Job: a small pack of fins that fills the front left corner of a passive CPU heatsink and cools one pipe's tip. Air blows along x. Datum is the centre of the base's top face, to which the pack is soldered; the front is -y.

- Room: x from -5 to -42.5, y from -22.4 (the main fin pack) to -39, 59.2 mm high.
- One 6 mm pipe rises through this room in the plane y = -34.6, from x = -14.5 at the base to x = -34 at z = 41. It turns back at both ends, R12, into the main pack. It is already there when your pack is pushed on from the front.
- A second 6 mm pipe comes straight through at x = -16, z = 26, ends at y = -38.5 and is to be soldered.
- A nut at (0, -33.7) has a 9 mm washer and is reached from above by an 8 mm driver. It presses on the base with 665 N, so the base flexes a little.

Quantity: 100,000 a year.

The pack has to slide over a pipe that is already bent, so every fin has a slanted slot 7 mm wide, open at the foot, that clears the whole riser. The second pipe passes through a 6.2 mm hole. A notch 2.2 mm wide above it admits solder paste. No collar can be drawn round a notched hole, so this one is plain.

Seven fins of 0.4 mm aluminium 1050 at 2.04 mm pitch make the pack 14.3 mm deep. They are stamped, folded and locked in one die, then nickel plated for soldering. Folded edges set the pitch, and two dovetail locks in the top fold hold the fins together.

The inner edge is at x = -5.75, which leaves the washer 1.25 mm and the driver a clear way. The outer edge is at -42 and steps in to -38.75 near the top.

The neck between the slot's end and the outer edge, 4.5 mm wide, is the weak spot when the base flexes. It and the notch over the slot's end need a test at full clamp load.

The model, in CadQuery:

```python
"""Front left fins. x and z count from the brief's datum; y = 0 is the pack's front face, at y = -36.72 in the brief."""

import math
import cadquery as cq

HEIGHT = 64
FRONT = -1
BACK = 1
LEFT = -1
BASE_T = 4.5
BLOCK_PROUD = 0.3
FIN_T, PITCH, FOLD_R = 0.4, 2.04, 0.25
FIN_H = HEIGHT - BASE_T - BLOCK_PROUD
SIDE_FINS = 7
SIDE_L, SIDE_TOP_L, STEP_LOW, STEP_HIGH, STEP_R = 84, 77.5, 46, 50, 2
TOP_GAP_X, TOP_GAP_W, FOOT_SETBACK = 23.6, 2.8, 1
INNER_LOCK_X, OUTER_LOCK_X, LOCK_EYE = 11.7, 32.6, 0.9
LOCK_NECK, LOCK_HEAD, LOCK_REACH, LOCK_SEAM = 3, 4, 1.2, 0.08
SHAFT_W = 11.5  # the driver's way to a middle nut; it parts the inner three side fins too, as the die zips six at least
PIPE_HOLE_D, PIPE_SLOT_W = 6.2, 7
SOLDER_NOTCH_W, SOLDER_NOTCH_H = 2.2, 5.8  # no collar can be drawn round a notch, so the side fins' holes are plain
PIPES = {"A": (FRONT, -14.5, -34, 41), "B": (BACK, -16, -16, 26),
         "C": (BACK, 16, 16, 44.5), "D": (FRONT, 14.5, 34, 23)}  # side, foot, x, z


def fold(x0, x1, z, gaps=()):
    """A folded edge from x0 to x1, as the lines that are left between its gaps (x, width)."""
    stops = sorted([x0, x1, *[x + way * width / 2 for x, width in gaps for way in (-1, 1) if x0 < x < x1]])
    return [((a, z), (b, z)) for a, b in zip(stops[::2], stops[1::2])]


def side_fin(side, hand):
    """A slot takes the pipe that bends on this side; the tip of the one that bends on the other is soldered in a hole."""
    pipes = {pipe_side: (foot, x, z) for pipe_side, foot, x, z in PIPES.values() if x * hand > 0}
    bent_foot, bent_x, bent_z = pipes[side]
    _, tip_x, tip_z = pipes[-side]
    corners = [(SHAFT_W / 2, 0), (SIDE_L / 2, 0), (SIDE_L / 2, STEP_LOW), (SIDE_TOP_L / 2, STEP_HIGH), (SIDE_TOP_L / 2, FIN_H), (SHAFT_W / 2, FIN_H)]
    body = (
        cq.Workplane("XZ")
        .polyline([(hand * x, z) for x, z in corners]).close()
        .extrude(-FIN_T)
        .edges("|Y").filter(lambda e: STEP_LOW - 1 < e.Center().z < STEP_HIGH + 1).fillet(STEP_R)
    )
    run, rise = bent_x - bent_foot, bent_z
    openings = (
        cq.Workplane("XZ")
        .moveTo(bent_foot, 0)
        .slot2D(2 * math.hypot(run, rise) + PIPE_SLOT_W, PIPE_SLOT_W, math.degrees(math.atan2(rise, run)))
        .extrude(-FIN_T)
        .moveTo(tip_x, tip_z).circle(PIPE_HOLE_D / 2)
        .extrude(-FIN_T)
        .pushPoints([(x, z + SOLDER_NOTCH_H / 2) for x, z in ((bent_x, bent_z), (tip_x, tip_z))])
        .slot2D(SOLDER_NOTCH_H, SOLDER_NOTCH_W, 90)
        .extrude(-FIN_T)
    )
    body = body.cut(openings)

    locks = [hand * INNER_LOCK_X, hand * OUTER_LOCK_X]
    eyes = [(x, LOCK_EYE) for x in locks]
    top = [v.X for v in body.faces(">Z").vertices().vals()]
    folds = fold(min(top), max(top), FIN_H, [*eyes, (hand * TOP_GAP_X, TOP_GAP_W)])
    for foot in body.faces("<Z").vals():
        xs = [v.X for v in foot.Vertices()]
        folds += fold(min(xs) + FOOT_SETBACK, max(xs) - FOOT_SETBACK, 0, eyes[1:])
    return body, folds, locks


def lock_seam():
    """The seam round a lock: a fold's dovetail tongue reaches over the next fin's edge and lies in a socket of its fold."""
    neck, head = LOCK_NECK / 2, LOCK_HEAD / 2
    outer_neck, outer_head, outer_reach = neck + LOCK_SEAM, head + LOCK_SEAM, LOCK_REACH + LOCK_SEAM
    return (
        cq.Workplane("XY")
        .polyline([
            (-outer_neck, 0), (-outer_head, outer_reach), (outer_head, outer_reach), (outer_neck, 0),
            (neck, 0), (head, LOCK_REACH), (-head, LOCK_REACH), (-neck, 0),
        ])
        .close()
        .extrude(-FIN_T)
    )


side = FRONT
hand = LEFT
fin, folds, locks = side_fin(side, hand)  # a flat fin, its fold lines, x of its locks
count = SIDE_FINS

planes, depth = [n * PITCH for n in range(count)], count * PITCH
stack = fin
for y in planes[1:]:
    stack = stack.union(fin.translate((0, y, 0)))

for (x0, z), (x1, _) in folds:
    strip = (
        cq.Workplane("XY", origin=(x0, 0, min(z, FIN_H - FIN_T)))
        .box(x1 - x0, depth, FIN_T, centered=False)
    )
    stack = stack.union(strip)

for (x0, z), (x1, _) in folds:
    if z == FIN_H:  # the outside radius of a top fold
        rounding = cq.Workplane("YZ", origin=(x0, 0, 0))
        bulge = FOLD_R * math.sqrt(0.5)
        for y in planes:
            rounding = (
                rounding.moveTo(y, FIN_H - FOLD_R)
                .threePointArc((y + FOLD_R - bulge, FIN_H - FOLD_R + bulge), (y + FOLD_R, FIN_H))
                .lineTo(y, FIN_H)
                .close()
            )
        stack = stack.cut(rounding.extrude(x1 - x0))

seam = lock_seam()
for x in locks:
    for y in planes[1:]:  # the foot folds lock alike
        stack = stack.cut(seam.translate((x, y, FIN_H)))

result = stack
```
